- Fixes the sheath of a release cable to a hydraulic unit, so that the wire can pull a lever beyond it.
- Mounting: a steel leg, 10 mm thick and 50 mm deep. Datum: its lower edge and its outer face.
- The cable runs parallel to the leg, 15 mm below the lower edge and 9.5 mm in from the outer face.
- The sheath ends in an M6 threaded adjuster, clamped by 10 mm hexagon nuts from both sides. The wire's made-up end has to pass first.
- A moving coil spring, 37 mm in diameter, lies beside it. Its nearest point is 21.5 mm in from the outer face.
- Pull: up to 180 N along the cable.
- Dust and some oil; 1,500 a year.

This is a small tab that hangs from the leg, square to the cable. It is laser cut from 6 mm S235 and welded to the leg along its top edge, so it needs no holes or screws in a leg that carries the ram's load.

The tab is 17 mm wide, from flush with the leg's outer face to 4.5 mm short of the spring. That still backs the whole of each nut. The 6.5 mm hole clears the adjuster and lets the wire's end through. Below the hole nearly 6 mm of plate remain, with the two free corners rounded to 5 mm.

The cable pulls 15 mm below the weld: 180 N x 15 mm = 2.7 Nm. Only 10 mm of the tab's 17 mm width lie under the leg and are welded to it. On their section modulus of 60 mm³ that is 45 MPa, still low for S235, so the 6 mm plate hardly flexes and little cable travel is lost. The tab is tumbled to take off the cut edges, then powder coated with the unit.

The part in CadQuery (millimetres):

```python
"""Cable anchor. The origin is the centre of the cable's hole, which the wire's Z fitting passes; +X points up to the leg, +Y to the leg's outer face. The top edge is welded under the leg."""

import cadquery as cq

ADJUSTER_HOLE = 6.5
LEG_W = 50
BLOCK_W = 80
ROCKER_W = 58
CABLE_X = -40
ANCHOR_T = 6
CABLE_Y = ROCKER_W / 2 + 1.5  # the wire runs beside the lever's cheek and hooks into it
SIDE = BLOCK_W / 2

top, out = -CABLE_X - LEG_W / 2, SIDE - CABLE_Y
anchor = (
    cq.Workplane("XY")
    .polyline([(top, out), (-9, out), (-9, -7.5), (top, -7.5)])
    .close()
    .extrude(ANCHOR_T)
    .edges("|Z and <X")
    .fillet(5)
    .faces(">Z")
    .workplane(origin=(0, 0, 0))
    .hole(ADJUSTER_HOLE)
)

result = anchor
```
